A printer's spindle hangs from this piece, which spans two side plates. Measure from the spindle's axis and up from the side plates' lower edge. Their inner faces stand 34 mm either side, with M3 screws coming through at y -13.5 and 20.5, 5.5 up. The spindle's housing comes from below: a spigot 31.98 mm in diameter and 6 long, and a flange with four M3 threads on a 40 mm circle. The upper bearing, 28 mm outside, stands 0.8 mm out of the spigot, and its top must be held down at 6.5 up, with the flange 0.3 mm clear below this piece. A nut 22 mm across its corners turns above the bearing. The pull is 100 N along the axis, 190 N if the lift stalls, at up to 6,000 rpm, or 10,000 rpm with prints no taller than 100 mm. Twenty are built a year.

The piece has to centre the housing and clamp the bearing, so both faces are cut in one clamping: a 32 mm seat, 6.5 deep, ending in a lip with a 25 mm bore. The lip bears on the outer 1.5 mm of the bearing's ring, and the nut turns inside it with 1.5 mm to spare.

I mill it from 6061 aluminium. The plate is 5 mm thick, too thin for that seat, so a pad brings its middle to 9 mm. Four M3 screws go down through the pad and draw the housing up. Their heads are sunk 4.3 mm, which leaves 4.7 under them.

Along each side a ledge 9 mm wide rises to 11, so that the side screws' threads, 6.9 mm deep, have metal all round.

The part in OpenSCAD (millimetres):

```openscad
// Bearing plate.

$fn = 96;

PITCH = 0.5;  // M3
CLEARANCE = 3.4;
COUNTERBORE = 6;  // diameter for ISO 4762 heads
LEAD_IN = 0.3;
POCKET_R = 5.5;
HEAD_W = 84;
HEAD_FRONT = -25.5;
SIDE_T = 8;
// the plate's length and thickness, each ledge's width and height
DECK_L = 58;
DECK_T = 5;
LEDGE_W = 9;
LEDGE_H = 11;
SIDE_YS = [-13.5, 20.5];
SPINDLE_LIP = 2.5;
LIP_BORE = 25;
BEARING_PILOT = 6.5;
BEARING_PAD_T = BEARING_PILOT + SPINDLE_LIP;
FLANGE_PCD = 40;
FLANGE_SINK = 4.3;
NOSE_D = 32;

half = HEAD_W / 2 - SIDE_T;
pad_half = half - LEDGE_W;
eps = 0.01;

// A hole down from its mouth at the origin.
module drilled(d, depth) {
    translate([0, 0, -depth]) cylinder(d = d, h = depth + eps);
}

module bored(d, depth, lead = LEAD_IN) {
    drilled(d, depth);
    translate([0, 0, -lead])
        cylinder(r1 = d / 2, r2 = d / 2 + lead + eps, h = lead + eps);
}

// Blind threads, with two pitches of the tap drill's hole under them.
module tapped(m, pitch, depth) {
    drilled(m, depth);
    drilled(m - pitch, depth + 2 * pitch);
}

module counterbored(depth, sink) {
    drilled(CLEARANCE, depth + eps);
    drilled(COUNTERBORE, sink);
}

// A plate between the head's sides, with a ledge at each side for their screws.
module head_deck() {
    translate([-half, HEAD_FRONT, 0]) cube([2 * half, DECK_L, DECK_T]);
    for (x = [-half, pad_half])
        translate([x, HEAD_FRONT, 0]) cube([LEDGE_W, DECK_L, LEDGE_H]);
}

// the pad stands back from the front edge
module bearing_pad() {
    translate([0, 0, DECK_T - eps])
        linear_extrude(BEARING_PAD_T - DECK_T + eps)
            difference() {
                translate([-pad_half - eps, HEAD_FRONT])
                    square([2 * (pad_half + eps), DECK_L]);
                hull()
                    for (side = [-1, 1])
                        translate([side * (pad_half - POCKET_R), HEAD_FRONT])
                            circle(POCKET_R);
            }
}

difference() {
    union() {
        head_deck();
        bearing_pad();
    }

    for (side = [-1, 1], y = SIDE_YS)
        translate([side * half, y, LEDGE_H / 2])
            rotate([0, side * 90, 0])
                tapped(3, PITCH, 6.9);

    rotate([180, 0, 0]) {
        bored(NOSE_D, BEARING_PILOT);
        drilled(LIP_BORE, BEARING_PAD_T + eps);
    }

    for (a = [45 : 90 : 315])
        rotate([0, 0, a])
            translate([FLANGE_PCD / 2, 0, BEARING_PAD_T])
                counterbored(BEARING_PAD_T, FLANGE_SINK);
}
```
